Three live bars pass from a duct into a cable box. This part must close the wall round them, and hold them together when a 50 kA fault drives them apart. By estimate an outer bar then pushes with 3.2 kN.

Take the duct's axis and the seat on the steel flange as datum, in mm.

- Each bar stands on edge and measures 8.35 x 82 over its insulating sleeve, with corners rounded to a radius of 4. Their middles lie at -30, -10 and +10.
- The outer two start to bend sideways 54 into the box.
- The flange has a throat of 108 x 88 and M6 threads at ±73, ±25.
- The box wall round the seat is 3 thick, with an opening of 166 x 114, its corners rounded to a radius of 8.
- The bars are pushed in from the box side, sleeves on.

Bars may run 55 K above the room. Volume is 1,000 a year.

A thin plate would close the hole but couldn't hold the bars in a fault. So three joined sheaths stand on the plate and reach 50 into the box, 4 short of where the outer bars bend.

BMC insulates, stays stiff at the bars' temperature and can be compression-moulded in one piece. Every opening runs the same way and has draft, so no side cores are needed.

The sheaths' outer walls are 10 thick. The estimate for 3.2 kN is 74 MPa, against about 100 that BMC bears, and this is still to be tested. Since the sheaths are joined, the bars' opposing forces meet inside the moulding.

Each slot is 9 x 83 at its tight end, which leaves a sleeved bar 0.65 of play across and 1 in height. A 1 mm bevel at the box end leads the bar in without cutting its sleeve.

The plate is 164 x 112 x 5, 1 mm clear of the opening all round, with four 6.6 mm holes for the M6 screws.

The model, in build123d:

```python
"""Bar spacer. Closes the wall's opening. Its three joined sheaths hold the terminal bars together in a fault, up to where they fan out."""

from build123d import *

CLEAR_M6 = 6.6
BAR_PITCH = 20
WAYS = [(k - 1.5) * BAR_PITCH for k in range(4)]  # the fourth way, for a neutral, stays empty
PHASES = WAYS[:3]
DRAFT = 2
OPENING_W, OPENING_H, OPENING_R = 166, 114, 8
SPACER_W, SPACER_H, SPACER_T, SPACER_R = OPENING_W - 2, OPENING_H - 2, 5, OPENING_R - 1
SPACER_SLOT_W, SPACER_SLOT_L, SPACER_SCREW_X, SPACER_SCREW_Z = 9, 83, 73, 25
SHEATH_REACH = 50
SHEATH_WALL, SHEATH_WEB, SHEATH_DRAFT, SHEATH_LEAD = 10, 98, 0.5, 1
SIDES = (-1, 1)


def pad(z, centre, width, length, radius):
    """A level rectangle with round corners."""
    with BuildSketch(Plane.XY.offset(z)) as outline:
        with Locations(centre):
            RectangleRounded(width, length, radius)
    return outline.sketch


def disc(z, centre, diameter):
    with BuildSketch(Plane.XY.offset(z)) as outline:
        with Locations(centre):
            Circle(diameter / 2)
    return outline.sketch


SPACER_SCREWS = [(sx * SPACER_SCREW_X, sz * SPACER_SCREW_Z) for sx in SIDES for sz in SIDES]


def bar_slot(z, x, wall=0):
    """The outline of a bar's slot in the spacer, or of a wall round it."""
    with BuildSketch(Plane.XY.offset(z)) as outline:
        with Locations((x, 0)):
            SlotOverall(SPACER_SLOT_L + 2 * wall, SPACER_SLOT_W + 2 * wall, rotation=90)
    return outline.sketch


waist = SHEATH_REACH - SHEATH_LEAD
with BuildPart() as spacer:
    extrude(pad(0, (0, 0), SPACER_W, SPACER_H, SPACER_R), SPACER_T, taper=DRAFT)
    extrude(pad(0, (PHASES[1], 0), 2 * BAR_PITCH, SHEATH_WEB, 1), SHEATH_REACH, taper=DRAFT / 2)
    for x in PHASES:
        extrude(bar_slot(SHEATH_REACH, x, SHEATH_WALL), -SHEATH_REACH, taper=-SHEATH_DRAFT)
    for x in PHASES:
        extrude(bar_slot(waist, x), -waist, taper=-SHEATH_DRAFT, mode=Mode.SUBTRACT)
        extrude(bar_slot(waist, x), SHEATH_LEAD, taper=-45, mode=Mode.SUBTRACT)
    for spot in SPACER_SCREWS:
        extrude(disc(0, spot, CLEAR_M6), SPACER_T, taper=-DRAFT, mode=Mode.SUBTRACT)

result = spacer.part
```
